A camera head of about 60 g pans on the nose of a robot car. Its servo turns bodily on its own output shaft, which points down, so the servo's horn has to be held still. This part holds it. Distances are in mm from the pan axis, x rearward.

- The deck's top face lies under this part from x 11 rearward. A notch on the centreline, 7.4 wide, runs from the deck's nose back to x 23 and makes room for the horn's rear arm, which reaches x 15.3. Two M3 bolts through the deck sit at x 15.8, 15 either side of the centreline.
- The cross horn lies against the underside. Its hub, 7 in diameter, points up to the servo. Two 1.5 mm tapping screws enter the horn at x ±11.2.
- The servos can give 0.137 N m, about the pan axis or as a nodding moment.
- Indoor use, 3,000 a year, low cost.

This is a flat bracket that overhangs the deck's nose, so nodding loads bend it. The worst is a stalled tilt servo plus the head's weight, about 155 N mm. The weakest section, across the slot's rear leg, still has 29 mm of width. At 2 mm thickness that is 19 mm³, or 8 MPa. Acrylic breaks near 65 MPa, so it is enough in use, and it leaves the laser without needing paint. A hard drop on the head is another matter, and there it may crack.

The plate is 42 × 39 mm. Its rear 10 mm lies on the deck under the two bolts. A 7.4 mm hole lets the horn's hub through, so the horn's arms lie flat against the underside. Two 1.8 mm holes clear the tapping screws, which pull the horn up against the plate. A U-shaped slot runs along the left edge.

The part in CadQuery (millimetres):

```python
"""Head base. x points rearward and x = 0 lies 38.5 behind the pan axis; z = 0 is the underside."""

import cadquery as cq

SIDES = (-1, 1)  # left, right
T = 2
HOLE_M1_5 = 1.8
HOLE_M3 = 3.2
CORNER_R = 1.5
NECK_Y = 19.5
HEAD_BOLTS = [(-22.7, s * 15) for s in SIDES]
HORN_HUB_D = 7
CROSS_R = 11.2
PAN_X = -38.5
BASE_X, BASE_SLOT = (-59.5, -17.5), (-57, -29.5, -7.5)
HORN_CLEAR = HORN_HUB_D + 0.4

x0, x1, tip_y = BASE_SLOT
edge_y = -NECK_Y + 1.5 * T

# U-shaped slot along the left edge
slot = (
    cq.Workplane("XY")
    .polyline([
        (x0, edge_y - T / 2),
        (x1, edge_y - T / 2),
        (x1, tip_y),
        (x1 - 3, tip_y),
        (x1 - 3, edge_y + T / 2),
        (x0 + 3, edge_y + T / 2),
        (x0 + 3, tip_y),
        (x0, tip_y),
    ])
    .close()
    .extrude(T)
    .edges("|Z and (<Y or >Y)")
    .fillet(0.8)
)

result = (
    cq.Workplane("XY", origin=(sum(BASE_X) / 2, 0, 0))
    .rect(BASE_X[1] - BASE_X[0], 2 * NECK_Y)
    .extrude(T)
    .edges("|Z")
    .fillet(CORNER_R)
    .cut(slot)
    .faces(">Z")
    .workplane(origin=(0, 0, T))
    .pushPoints(HEAD_BOLTS)
    .hole(HOLE_M3)
    .pushPoints([(PAN_X, 0)])
    .hole(HORN_CLEAR)
    .pushPoints([(PAN_X + s * CROSS_R, 0) for s in SIDES])
    .hole(HOLE_M1_5)
)
```
